- Job: cool the six power transistors of a drone's speed controller, about 7 W for good, in propeller wash at up to 40 °C.
- Height zero is the transistors' metal tops, each 6 × 5 mm. They stand in two rows across the board, 4 mm to one side of its middle and 7 mm to the other, 7.2 mm apart in each row.
- A soft insulating pad, 19 × 21 mm and 1.5 mm thick, lies on them and works best squeezed to 0.95 mm.
- Other parts nearby reach 1.05.
- The board lies in a channel 34 mm long, with walls 1.2 mm thick and 23.6 mm apart, whose tops are at 7.45.
- Each wall has three windows, 5.8 mm wide and 7 mm high, 9 mm apart, centred at 2.75 and leaning 25°.
- 3,000 a year.

The windows let air blow across the channel, so the sink is a block with three ducts across it, in line with them and at the same lean. Such a shape is a hollow extrusion: 6063 aluminium, sawn to 26 mm, rebated at both ends and anodised black.

The pad's squeeze must not depend on the assembler. The lid, 1.3 mm thick, rests on the channel's walls, and the foot hangs 6.5 mm below it: 7.45 - 6.5 leaves the 0.95 mm wanted. Bonded there, the lid also passes heat to the walls. The rebates leave 0.2 mm of play to each wall.

The foot is 20 mm wide, centred over the two rows, and stands out 0.8 mm, which keeps the rest 0.7 mm above the neighbouring parts. The ducts are 6.4 × 4 mm, with 1.8 mm of solid metal under them to spread the heat. The pad itself costs 0.95 mm / (6 W/mK × 180 mm²) = 0.9 K/W.

CAD program (FreeCAD, mm):

```python
"""ESC heat sink. z = 0 is the underside of its foot, 0.95 above the transistors' tops.

The tray is the channel that the board lies in; ESC_BOARD_Z, ESC_FACE_Z and SINK_Z count from 1 mm under it.
"""

import math
import FreeCAD as App
import Part
from FreeCAD import Vector

ROUTER_R = 1.2  # default corner radius; each outline here gives its own
ESC_BOARD = (54, 23, 1.6)
ESC_PAD_T = 1
TRAY_W = 26
TRAY_H = 13.5
TRAY_WALL = 1.2
TRAY_LEDGE = (2.3, 3.7)
TRAY_SLOTS = 3
TRAY_SLOT_PITCH = 9
TRAY_SLOT_Z = 8.8
TRAY_SLOT_LEAN = 25
ESC_BOARD_Z = ESC_PAD_T + TRAY_LEDGE[1]
ESC_FACE_Z = ESC_BOARD_Z + ESC_BOARD[2]
FET = (6, 5, 0.75)  # PG-WSON-8, with a metal top
FET_X = (-4, 7)
THERMAL_PAD = (19, 21, 0.95)  # squeezed from 1.5
SINK_Z = ESC_FACE_Z + FET[2] + THERMAL_PAD[2]
SINK_L, SINK_LID, SINK_PLAY = 33, 1.3, 0.2  # its lid is bonded on the tray's walls, which set the pad's squeeze and shed heat too
SINK_LID_Z = ESC_PAD_T + TRAY_H - SINK_Z
SINK_FOOT = (20, 0.8)  # lifts the rest 0.7 over the tallest ceramic
SINK_DUCT, SINK_DUCT_Z = (6.4, 4), 3.8  # one behind each window of the tray


def quartered(x, y):
    return [(x, y), (-x, y), (-x, -y), (x, -y)]


def outline(points, radius=ROUTER_R):
    """A polygon in the XZ plane with round corners; a point's third number is its own radius."""
    corners = [Vector(p[0], 0, p[1]) for p in points]
    radii = [p[2] if len(p) > 2 else radius for p in points]
    arcs = []
    for i, (corner, r) in enumerate(zip(corners, radii)):
        back = (corners[i - 1] - corner).normalize()
        ahead = (corners[(i + 1) % len(corners)] - corner).normalize()
        half = back.getAngle(ahead) / 2
        reach = r / math.tan(half)
        middle = corner + (back + ahead).normalize() * (r / math.sin(half) - r)
        arcs.append((corner + back * reach, middle, corner + ahead * reach))
    edges = []
    for arc, following in zip(arcs, arcs[1:] + arcs[:1]):
        edges.append(Part.Arc(*arc).toShape())
        edges.append(Part.LineSegment(arc[2], following[0]).toShape())
    return Part.Face(Part.Wire(edges))


def slanted(size, radius):
    """A window or duct that leans along +x, about its middle."""
    lean = math.tan(math.radians(TRAY_SLOT_LEAN))
    return outline([(x + y * lean, y) for x, y in quartered(size[0] / 2, size[1] / 2)], radius)


def sink_section():
    """Its ducts lie in line with the tray's windows; z = 0 is the foot."""
    (foot, rise), middle, top = SINK_FOOT, sum(FET_X) / 2, SINK_LID_Z + SINK_LID
    shift = (SINK_Z + SINK_DUCT_Z - ESC_PAD_T - TRAY_SLOT_Z) * math.tan(math.radians(TRAY_SLOT_LEAN))
    section = outline([(middle + foot / 2, 0), (middle + foot / 2, rise), (SINK_L / 2, rise), (SINK_L / 2, top, 0.6),
                       (-SINK_L / 2, top, 0.6), (-SINK_L / 2, rise), (middle - foot / 2, rise), (middle - foot / 2, 0)], 0.3)
    duct = slanted(SINK_DUCT, 0.8)
    for i in range(TRAY_SLOTS):
        x = shift + (i - (TRAY_SLOTS - 1) / 2) * TRAY_SLOT_PITCH
        section = section.cut(duct.translated(Vector(x, 0, SINK_DUCT_Z)))
    return section.Faces[0]


sink = sink_section().translated(Vector(0, -TRAY_W / 2, 0)).extrude(Vector(0, TRAY_W, 0))
rebate = TRAY_WALL + SINK_PLAY
for y in (-TRAY_W / 2, TRAY_W / 2):  # a rebate at each end, for the tray's walls
    sink = sink.cut(Part.makeBox(SINK_L, 2 * rebate, SINK_LID_Z, Vector(-SINK_L / 2, y - rebate, 0)))

result = sink
Part.show(result)
```
